- Stiffens the upright sheet wall that carries a fan in an air conditioner, so that the fan doesn't rock in resonance.
- The wall is 1.2 mm thick. The fan, 2.6 kg, and another 1.2 kg of bracket, posts and inlet ring hang on its other face by four studs, 100 mm to each side of the fan's axis and 100 mm above and below it.
- Excitation: the fan at 2500 rpm (42 Hz) and a compressor at 47.5 Hz.
- There is one for each upright pair of studs, which it must clear.
- Room, from the fan's axis: the wall bends 298 mm below it, and the roof flange lies 146.6 mm above it. A condenser's nearest mounting stands 39.4 mm behind the wall.
- Outdoor air rises through that gap and must not be blocked. It brings damp and spray.
- Two per unit, 4,000 a year.

A flat 1.2 mm wall is a soft spring under a fan, and thicker sheet all over would be heavy. A standing edge does more. The rib's 20 mm leg has 1.2 x 20³ / 12 = 800 mm⁴, against 29 mm⁴ for a 200 mm width of the wall itself.

So the rib is a plain angle of 1.2 mm galvanised steel, laser cut and bent once. An 18 mm flange takes the spot welds to the wall. It is powder coated together with the case.

It is 430 mm long and fits between the wall's lower bend and the roof flange, running past both studs of its pair. It stands upright, along the rising air, so it blocks only its own 1.2 mm thickness. Behind the leg at least 19.4 mm stay free.

I estimate that the fan then rocks at about 69 Hz, above both exciters. A tap test must confirm it.

CAD program (FreeCAD, mm):

```python
"""Partition rib. With two of them the fan should rock at about 69 Hz, above its own speed and the compressor's; a tap test must confirm it.

It is drawn lying down: the wall's rear face is z = 0, and z runs away from the wall.
y runs down from the rib's upper end, which stands 137 mm above the fan's axis. The studs' axes lie at x = -6.
"""

import FreeCAD as App
import Part
from FreeCAD import Vector
import math

SHEET = 1.2  # every bend has an inside radius of one thickness
WELD_FLANGE = 18
RIB_H = 20
RIB_Z = (725, 1155)  # heights of its ends above the unit's underside; the fan's axis is at 1018

t = SHEET
bend = 2 * t  # outside radius, and the place of the bend's axis in x and z
inner_mid = bend - t * math.sqrt(0.5)
outer_mid = bend - bend * math.sqrt(0.5)

# The L section, drawn at y = 0
section = Part.Wire([
    Part.makePolygon([
        Vector(bend, 0, 0),
        Vector(WELD_FLANGE, 0, 0),
        Vector(WELD_FLANGE, 0, t),
        Vector(bend, 0, t),
    ]),
    Part.Arc(Vector(bend, 0, t), Vector(inner_mid, 0, inner_mid), Vector(t, 0, bend)).toShape(),
    Part.makePolygon([
        Vector(t, 0, bend),
        Vector(t, 0, RIB_H),
        Vector(0, 0, RIB_H),
        Vector(0, 0, bend),
    ]),
    Part.Arc(Vector(0, 0, bend), Vector(outer_mid, 0, outer_mid), Vector(bend, 0, 0)).toShape(),
])

result = Part.Face(section).extrude(Vector(0, RIB_Z[1] - RIB_Z[0], 0))
Part.show(result)
```
